- Identifies a toolroom grinding fixture; the owner reads it from above.
- Lies on the upright's top face, a flat about 94 x 30 mm between chamfered edges.
- Four M2 x 4 pan head screws hold it. Their threads form a rectangle of 56 x 20 mm, centred on the flat, and their heads are 4 mm across. The threads are 4 mm deep.
- It carries no load, but hands, coolant and wiping rags pass over it, so no sharp corner may stand out.
- Needed: 300 a year, in small batches, with text that may change between batches.

A flat label in small batches doesn't justify a die, so it is laser-cut from 0.76 mm sheet and changes with the drawing. Aluminium 5052-H32 stands up to coolant, and anodising hardens its surface against rags and grit.

A blank plate wouldn't identify the fixture, so a fibre laser marks the name on it after clear anodising: "Punch former" above "Grinding fixture", in Arial with capitals 4 mm high. The longer line takes about 38 of the 52 mm between the screw heads; all in capitals it would take about 53 mm. The dark mark lies under the clear surface, so rags don't wear it off. It has no depth, so the program gives it as a comment, and a new text needs only a new marking file.

The outline is 62 x 26 mm. It leaves 3 mm from each screw's centre to the nearest edges, which is 1 mm beyond the 4 mm heads, and stays inside the flat all round. The holes are 2.4 mm, so four M2 screws go in without matching the plate to its upright. With 0.76 mm under the head, 3.2 mm of the screw enters its thread and doesn't reach the bottom. The corners are rounded to 1 mm so that they don't catch a hand or a rag.

The part in build123d (millimetres):

```python
"""Nameplate."""

from build123d import *

M2 = 2
M3 = 3
M4 = 4
M5 = 5
M8 = 8
CLEAR = {M2: 2.4, M3: 3.4, M4: 4.5, M5: 5.5, M8: 9}  # ISO 273 medium
PLATE_L = 62
PLATE_W = 26
PLATE_T = 0.76
PLATE_R = 1
PLATE_HOLES = [(u, v) for u in (-10, 10) for v in (-28, 28)]

with BuildPart() as plate:
    with BuildSketch():
        RectangleRounded(PLATE_W, PLATE_L, PLATE_R)
        with Locations(*PLATE_HOLES):
            Circle(CLEAR[M2] / 2, mode=Mode.SUBTRACT)
    extrude(amount=PLATE_T)
    # laser-marked on the top after anodising, centred, in Arial with 4 mm capitals and baselines 7 mm apart:
    # "Punch former" / "Grinding fixture", lines along y, tops of the letters toward -x, to be read from the crank

result = plate.part
```
